- Job: carries the waist reducer of a palletizing arm on a steel table. 200 a year.
- Datum: waist axis; table seats at z = 0.
- Table: M24 threads at (±280, ±210) and (±210, ±280); 20 mm pins at (275, −275) and (−275, 275).
- Reducer: 420 mm flange at z = 175, spigot 356 × 10, sixteen M12 on 390. Its drain pipe hangs at (44, 76).
- Stop block on top at +x, radius 229: M12 screws at ±6.5°, 20 mm pins at 0 and ±13°, 26 deep. A crash pushes it round with 185 kN, along the tangent at +30° or −30°.
- A loose stop arc, 421 to 490 mm across, slides round the reducer and needs guiding.
- Cable box, 230 × 140, on a face at x = 325, centred at z = 98: M6 screws at y = ±90, z = 68 and 128, and an M6 earth stud at y = 0, z = 147. A 28 mm bundle runs from it to the axis, in a clamp that hangs from a face at z = 134 by two M6 screws at (150, ±30).
- Zeroing pin for the waist: 8 mm, pressed 10 mm deep into the top of the cable box's seat, z = 169, at radius 320 and −14°.
- Tipping moment about 15 kN m. Wet hall.

The base takes tipping and crash loads, and its weight sits low where it does no harm. That suits ductile iron, sand-cast round one core which also forms the cable window.

A 640 mm square plate spreads the bolts. From it a cone rises, 592 mm across at the plate and 545 at the top, so the load runs straight from reducer to bolts. Four 140 mm feet stand 20 mm proud, so the plate between them stays as cast and the base can't rock on its middle.

The roof is 34 mm thick under the stop block. That holds the 26 mm deep pins with 8 mm to spare; in a crash they press on the iron with 185,000 / (3 × 20 × 26) = 119 MPa on average. The blow passes 34 mm off the pins' middle, and the outer two, 103 mm apart, take that moment with 185 × 34 / 103 = 61 kN each. Added at 60° to its 62 kN share of the push, that loads the nearer one with 106 kN, or 106,000 / (20 × 26) = 204 MPa; common ductile iron yields at about 250 MPa. The pin holes are reamed through block and base together, so that all three pins bear. A 5 mm deep track in the top face guides the loose arc. The roof is open in the middle for the cables, and a 22 mm hole passes the drain pipe.

The part in CadQuery (millimetres):

```python
"""Base."""

import cadquery as cq
from math import cos, radians, sin

STOCK = 3
DRAFT = 1.5
LEAD_IN = 0.8
PRINT = 45
SEAT_PLAY = 0.15
PITCH = {3: 0.5, 4: 0.7, 5: 0.8, 6: 1, 8: 1.25, 10: 1.5, 12: 1.75, 16: 2, 20: 2.5, 24: 3}
CLEAR = {3: 3.4, 4: 4.5, 5: 5.5, 6: 6.6, 8: 9, 10: 11, 12: 13.5, 16: 17.5, 20: 22, 24: 25}
BASE_PLATE, BASE_FEET, BASE_PLATE_TOP, BASE_HIGH = 640, 20, 55, 175
BASE_FOOT, BASE_FOOT_PITCH = 140, (490, 490)
BASE_CONE, BASE_WALL, BASE_ROOF = (296, 272), 26, 34
BASE_BOLTS = [(sx * a, sy * b) for a, b in ((280, 210), (210, 280)) for sx in (1, -1) for sy in (1, -1)]
BASE_DOWELS = [(275, -275), (-275, 275)]
BASE_DOWEL = 20
BASE_NECK, BASE_NECK_TOP, BASE_WINDOW, BASE_CABLE_HIGH, BASE_CLAMP_OUT = 325, 169, (150, 70), 98, 150
MAIN_BODY, MAIN_FLANGE, MAIN_SPIGOT, MAIN_CASE_CIRCLE, MAIN_CASE_SCREW = 356, 420, 10, 390, 12  # waist and elbow
DRAIN_AT = (44, 76)
STOP_TRACK = 229
WAIST_DOG_HALF = 30
WAIST_DOG_DOWEL = 20
WAIST_DOG_PITCH = 6.5
WAIST_DOWEL_DEEP = 26
TRAILING_TRACK, TRAILING_SUNK = 36, 5  # the trailing buffer runs round the reducer's case, its foot in a track of the base
GAUGE_ANGLE = -114
GAUGE_OUT = 320
NOTCH_PIN = 8
NOTCH_DEEP = 10
WAIST_ZERO = 100
PLUG_BOX_LONG = 230
EARTH_STUD = (0, 49)
CLAMP_HIGH = 42
CLAMP_PITCH = 60
CLAMP_LEVEL = BASE_CABLE_HIGH + CLAMP_HIGH - 6


def polar(radius, angle, centre=(0, 0)):
    return centre[0] + radius * cos(radians(angle)), centre[1] + radius * sin(radians(angle))


def circle_of(d, count, start=0, centre=(0, 0)):
    return [polar(d / 2, start + 360 * k / count, centre) for k in range(count)]


def corners(long, wide):
    return [(sx * long / 2, sy * wide / 2) for sx in (1, -1) for sy in (1, -1)]


def turned(*points):
    """A turned outline of (radius, z) points, revolved about Z."""
    return cq.Workplane("XZ").polyline(points).close().revolve(360, (0, 0, 0), (0, 1, 0))


def oblong(long, wide, corner):
    return cq.Sketch().rect(long, wide).vertices().fillet(corner)


def slab(outline, centre, parting, end):
    """The outline drawn up or down from the parting with draft."""
    plane = cq.Plane((*centre, parting), (1, 0, 0), (0, 0, 1 if end > parting else -1))
    return cq.Workplane(plane).placeSketch(outline).extrude(abs(end - parting), taper=DRAFT)


def level(z):
    """A machined level, with the tool coming from above."""
    return cq.Workplane("XY", origin=(0, 0, z))


def drilled(datum, spots, d, deep, through=True):
    depth = deep + (STOCK + 1) * through
    return datum.workplane(offset=0.2).pushPoints(spots).circle(d / 2).extrude(-depth - 0.2)


def tapped(datum, spots, d, deep):
    """A blind thread, with its core drilled three pitches deeper."""
    core = round(d - PITCH[d] + 0.001, 1)
    return drilled(datum, spots, d, deep, False).union(drilled(datum, spots, core, deep + 3 * PITCH[d], False))


def channel(datum, d, wide, deep, start, span):
    """A shallow slot along an arc, with round ends."""
    middle, end = start + span / 2, start + span
    inner, outer = (d - wide) / 2, (d + wide) / 2
    return (
        datum.moveTo(*polar(outer, start))
        .threePointArc(polar(outer, middle), polar(outer, end))
        .threePointArc(polar(wide / 2, end + 90, polar(d / 2, end)), polar(inner, end))
        .threePointArc(polar(inner, middle), polar(inner, start))
        .threePointArc(polar(wide / 2, start - 90, polar(d / 2, start)), polar(outer, start))
        .close()
        .extrude(deep, both=True)
    )


WAIST_DOG_DOWELS, WAIST_DOG_SCREWS = ([polar(STOP_TRACK, k * WAIST_DOG_PITCH) for k in places] for places in ((-2, 0, 2), (-1, 1)))
PLUG_BOX_SCREWS = corners(180, 60)


def base_skin():
    skin = slab(oblong(BASE_PLATE, BASE_PLATE, 25), (0, 0), BASE_FEET, BASE_PLATE_TOP).faces(">Z").edges().fillet(4)
    skin = skin.union(turned((0, BASE_FEET), (BASE_CONE[0] + 7, BASE_FEET), (BASE_CONE[1], BASE_HIGH + STOCK), (0, BASE_HIGH + STOCK)))
    skin = skin.edges("%CIRCLE").filter(lambda edge: abs(edge.radius() - BASE_CONE[0]) < 3).fillet(12)
    for spot in corners(*BASE_FOOT_PITCH):
        skin = skin.union(slab(oblong(BASE_FOOT, BASE_FOOT, 20), spot, BASE_FEET, 0))
    neck = slab(oblong(160, PLUG_BOX_LONG + 10, 10), (BASE_NECK - 60, 0), BASE_FEET, BASE_NECK_TOP).faces(">Z").edges().fillet(5)
    return skin.union(neck)


def base_core():
    roof, inner = BASE_HIGH - BASE_ROOF, [radius - BASE_WALL for radius in BASE_CONE]
    core = turned(
        (0, -PRINT), (inner[0] - 42, -PRINT), (inner[0] - 40, BASE_FEET), (inner[0], BASE_FEET),
        (inner[1], roof - 12), (inner[1] - 12, roof), (70, roof), (70, BASE_HIGH - 14),
        (MAIN_BODY / 2 - STOCK, BASE_HIGH - 14), (MAIN_BODY / 2 - STOCK, BASE_HIGH + STOCK),
        (MAIN_BODY / 2 - 6, BASE_HIGH + PRINT), (0, BASE_HIGH + PRINT),
    )
    clamp_boss = slab(oblong(36, 96, 8), (BASE_CLAMP_OUT, 0), roof + 1, CLAMP_LEVEL)
    neck_face = cq.Workplane("YZ", origin=(BASE_NECK, 0, BASE_CABLE_HIGH))
    window = neck_face.placeSketch(oblong(*BASE_WINDOW, 20)).extrude(-110)
    # everything in front of the neck's face
    front = cq.Workplane("YZ", origin=(BASE_NECK, 0, BASE_CABLE_HIGH)).rect(270, 170).extrude(70)
    return core.cut(clamp_boss).union(window).union(front)


base = base_skin().cut(base_core())

# reducer face, buffer track and pilot
pilot = (MAIN_BODY + SEAT_PLAY) / 2
pilot_floor = BASE_HIGH - MAIN_SPIGOT - 2
base = (
    base.cut(level(BASE_HIGH).circle(BASE_CONE[1] + 5).extrude(STOCK + 1))
    .cut(channel(level(BASE_HIGH), MAIN_FLANGE + TRAILING_TRACK, TRAILING_TRACK, TRAILING_SUNK, WAIST_DOG_HALF, 360 - 2 * WAIST_DOG_HALF))
    .cut(turned((0, pilot_floor), (pilot, pilot_floor), (pilot, BASE_HIGH - LEAD_IN), (pilot + LEAD_IN + 0.2, BASE_HIGH + 0.2), (0, BASE_HIGH + 0.2)))
    .cut(tapped(level(BASE_HIGH), circle_of(MAIN_CASE_CIRCLE, 16, 11.25), MAIN_CASE_SCREW, 22))
    .cut(drilled(level(BASE_HIGH - 14), [DRAIN_AT], 22, BASE_ROOF - 14))
)

# plate: fixture holes, bolts and dowels
base = (
    base.cut(drilled(level(BASE_PLATE_TOP), corners(600, 300), 7, BASE_PLATE_TOP - BASE_FEET))
    .cut(level(BASE_PLATE_TOP - 1).pushPoints(BASE_BOLTS).circle(25).extrude(2))
    .cut(drilled(level(BASE_PLATE_TOP - 1), BASE_BOLTS, CLEAR[24], BASE_PLATE_TOP - 1))
    .cut(drilled(level(BASE_PLATE_TOP), BASE_DOWELS, BASE_DOWEL, BASE_PLATE_TOP))
)

# neck: cable clamp, plug box and notch seat
clamp_face = cq.Workplane(cq.Plane((0, 0, CLAMP_LEVEL), (1, 0, 0), (0, 0, -1)))
neck_face = cq.Workplane("YZ", origin=(BASE_NECK, 0, BASE_CABLE_HIGH))
base = (
    base.cut(tapped(clamp_face, [(BASE_CLAMP_OUT, y * CLAMP_PITCH / 2) for y in (1, -1)], 6, 14))
    .cut(tapped(neck_face, PLUG_BOX_SCREWS + [EARTH_STUD], 6, 14))
    .cut(drilled(level(BASE_NECK_TOP), [polar(GAUGE_OUT, GAUGE_ANGLE + WAIST_ZERO)], NOTCH_PIN, NOTCH_DEEP, False))
)

# waist dog
base = (
    base.cut(drilled(level(BASE_HIGH), WAIST_DOG_SCREWS, 12, BASE_ROOF))
    .cut(drilled(level(BASE_HIGH), WAIST_DOG_DOWELS, WAIST_DOG_DOWEL, WAIST_DOWEL_DEEP, False))
)

result = base
```
